Needed 4,000 times a year, this part closes a greased chamber in a clamp body and is the fixed track for a steel roller, 5 mm across and 12 long, that rolls 4 mm over its inner face under up to 8,600 N. Counting depth from the body's side face, the chamber has a smooth seat, 18.2 mm across, to 2.3 mm for a 16.5 × 1 O-ring, then an M18x0.75 thread to 6.3; the roller's track lies at 5.4. A fitter must be able to shift that track by 0.2 mm either way from outside and trust it to stay there through vibration, without anything standing out of the side face, where air fittings overhang; inside is air at 6 bar, outside coolant mist.

The inner face is a roller track, so it must be hard and flat; the outside meets coolant. 440C stainless answers both: turned, threaded and drilled, then hardened to about 58 HRC and ground on the track.

At 5.2 mm long the plug sits 0.2 mm below the side face, so it comes just flush at its outermost setting. There 2.4 mm of full thread still engages. Counting only half of that as metal at the root, 8,600 / (π × 17.1 × 1.2) = 133 MPa.

The O-ring groove sits behind the thread and serves as its run-out. It stays within the smooth seat over the whole range.

Two 3 mm holes, 9.6 mm apart, take a pin spanner; being blind, they leave the track whole. A 1.9 mm hole in the thread takes a pressed-in nylon pellet, which rubs on the body's thread and holds any setting.

The model, in CadQuery:

```python
"""Adjusting plug. The roller runs on its inner face (z = 0)."""

from math import radians, tan
import cadquery as cq

WIDTH = 66
SIDE_Y = WIDTH / 2
SINK = 0.2
GLAND = 0.8
GLAND_W = 1.3
SEAT_PLAY = 0.2  # a seal seat is this much wider than the thread behind it, clear of the tap's crests
PLUG_THREAD = 18
ROLLER_D = 5
FLAT_Y = 22.6
OUTER_Y = FLAT_Y + ROLLER_D / 2
SETTING = 0.2  # its range each way; it is sunk as much, and so stays clear of the air fittings that overhang it
PIN_D, PIN_PITCH = 3, 9.6
PLUG_LAND, PLUG_LEAD, PIN_DEEP = 0.6, 0.5, 1.6
PELLET_L = 1.5
PELLET_HOLE = 1.9
PELLET_Z = 1.8
PLUG_Y = OUTER_Y + ROLLER_D / 2
PLUG_L = SIDE_Y - SETTING - PLUG_Y


def turned(*outline):
    """A solid of revolution about z, from its (radius, z) corners."""
    return cq.Workplane("XZ").polyline(outline).close().revolve(360, (0, 0, 0), (0, 1, 0))


def drilled_hole(d, deep, sink=SINK):
    """The room of a chamfered hole that runs down from z = 0 and ends in the drill's point."""
    return turned((0, 0), (d / 2 + sink, 0), (d / 2, -SINK), (d / 2, -deep), (0, -deep - d / 2 / tan(radians(59))))


def pellet_place(tool):
    """The tool on the plug's thread, with its z outward."""
    return tool.rotate((0, 0, 0), (0, 1, 0), 90).translate((PLUG_THREAD / 2, 0, PELLET_Z))


r, root, land = PLUG_THREAD / 2, (PLUG_THREAD + SEAT_PLAY) / 2 - GLAND, PLUG_L - PLUG_LAND
pin_hole, pellet_hole = drilled_hole(PIN_D, PIN_DEEP), drilled_hole(PELLET_HOLE, PELLET_L, 0)
plug = (
    turned((0, 0), (r - PLUG_LEAD, 0), (r, PLUG_LEAD), (r, land - GLAND_W), (root, land - GLAND_W),
           (root, land), (r, land), (r, PLUG_L - SINK), (r - SINK, PLUG_L), (0, PLUG_L))
    .cut(pin_hole.translate((0, -PIN_PITCH / 2, PLUG_L)))  # for a pin spanner
    .cut(pin_hole.translate((0, PIN_PITCH / 2, PLUG_L)))
    .cut(pellet_place(pellet_hole))
)

result = plug
```
